- Upper half of a plain bearing. Two of them hold the hinged brush unit of a floor robot in its chassis.
- Motion: the unit swings through 7.5°, all the time while cleaning, dry and in dust.
- Datum: pin axis, along x; z = 0 at its height; x = 0 at the fixing line.
- Pin: 5 mm, ABS, from x = -3.5 to 3. The unit's arm begins at x = -3.5.
- Chassis: a half bore of 5.3 mm below the pin, and two bosses of 6.4 mm at y = ±8.5, tops at z = 0, with pilot holes for 2.9 mm thread-forming screws.
- Worst load: the robot's whole weight, 35 N, rests on the unit; 18 N upward at each bearing.
- 120,000 a year.

A dry pin that rocks in dust wants a slippery bearing, so the cap is acetal. At 120,000 a year it is moulded, in a simple two-part tool.

It is a bridge between the two bosses: 23.4 mm long and 6.4 wide, the same width as the bosses, which leaves 0.3 mm to the arm. A half bore of 5.3 mm completes the one in the chassis and gives the 5 mm pin 0.3 mm of play. The wall over it is 2 mm.

The feet are 2.5 mm thick under the screw heads. Each carries 9 N at 3.9 mm from the screw, so the stress beside the screw hole is 35 N·mm / 3.2 mm³ = 11 MPa, far below what acetal bears. Both ends are alike, so the cap can't be fitted the wrong way round.

CAD program (build123d, mm):

```python
"""Pivot cap. Screwed over a trunnion of the brush deck; about that trunnion."""

import math
from collections import namedtuple
from build123d import *

def polar(radius, angle, centre=(0, 0)):
    return (centre[0] + radius * math.cos(math.radians(angle)), centre[1] + radius * math.sin(math.radians(angle)))


DRAFT = 0.6
WALL = 2
Screw = namedtuple("Screw", "d length head head_h pilot clear boss")
BIG = Screw(2.9, 9.5, 5.5, 2.4, 2.3, 3.3, 6.4)  # thread-forming pan head screw 2.9 x 9.5
EAR = 2.5  # thickness under the head of a big screw
FLOAT_PIN_D = 5
FLOAT_SCREW_PITCH = 17
CUT = Mode.SUBTRACT
SIDE = Plane.YZ  # sketch in y and z; its offsets are x


def bearing_to(a, b):
    return math.degrees(math.atan2(b[1] - a[1], b[0] - a[0]))


def rect(x0, x1, y0, y1, r=0):
    with BuildSketch() as sketch:
        with Locations(((x0 + x1) / 2, (y0 + y1) / 2)):
            if r:
                RectangleRounded(abs(x1 - x0), abs(y1 - y0), r)
            else:
                Rectangle(abs(x1 - x0), abs(y1 - y0))
    return sketch.sketch


def disc(d, *places):
    with BuildSketch() as sketch:
        with Locations(*(places or [(0, 0)])):
            Circle(d / 2)
    return sketch.sketch


def hull(*circles):
    """The taut outline round circles (x, y, radius) that are given counter-clockwise."""
    pairs = list(zip(circles, circles[1:] + circles[:1]))
    normals = [bearing_to(a, b) - math.degrees(math.acos((a[2] - b[2]) / math.dist(a[:2], b[:2]))) for a, b in pairs]
    with BuildSketch() as sketch:
        with BuildLine():
            for k, (a, b) in enumerate(pairs):
                CenterArc(a[:2], a[2], normals[k - 1], (normals[k] - normals[k - 1]) % 360)
                Line(polar(a[2], normals[k], a), polar(b[2], normals[k], b))
        make_face()
    return sketch.sketch


def merged(*sketches, less=(), within=None):
    with BuildSketch() as sketch:
        for one in sketches:
            add(one)
        for one in less:
            add(one, mode=CUT)
        if within:
            add(within, mode=Mode.INTERSECT)
    return sketch.sketch


def drafted(sketch, start, end, lean=DRAFT, on=Plane.XY, r=0):
    """Extrudes a sketch, or a list of them, from start to end; its sides lean in by the draft, and r rounds the edges at its end."""
    plane, way = on.offset(start), on.z_dir * math.copysign(1, end - start)
    solids = []
    for face in [f for one in (sketch if isinstance(sketch, list) else [sketch]) for f in one.faces()]:
        solid = Solid.extrude(plane * face, way * abs(end - start))
        if lean:
            sides = [f for f in solid.faces() if abs(f.normal_at().dot(way)) < 0.5]
            solid = solid.draft(sides, Plane(plane.origin, z_dir=way), lean)
        solids.append(solid.fillet(r, solid.faces().sort_by(Axis(plane.origin, way))[-1].edges()) if r else solid)
    return solids


def pad(sketch, start, end, lean=DRAFT, on=Plane.XY, r=0):
    add(drafted(sketch, start, end, lean, on, r))


def pocket(sketch, start, end, lean=DRAFT, on=Plane.XY, r=0):
    add(drafted(sketch, start, end, lean, on, r), mode=CUT)


def bore(d, start, end, *places, on=Plane.XY):
    pocket(disc(d, *places), start, end, 0, on)


ends = [(0, side * FLOAT_SCREW_PITCH / 2) for side in (1, -1)]
strip = hull(*[(*end, BIG.boss / 2) for end in ends])
with BuildPart() as cap:
    pad(merged(rect(-15, 15, 0, EAR), disc(FLOAT_PIN_D + 0.3 + 2 * WALL)), -5, 5, 0, SIDE)
    add(drafted(strip, 0, 10, 1), mode=Mode.INTERSECT)
    bore(FLOAT_PIN_D + 0.3, -5, 5, on=SIDE)
    bore(BIG.clear, 0, EAR, *ends)

result = cap.part
```
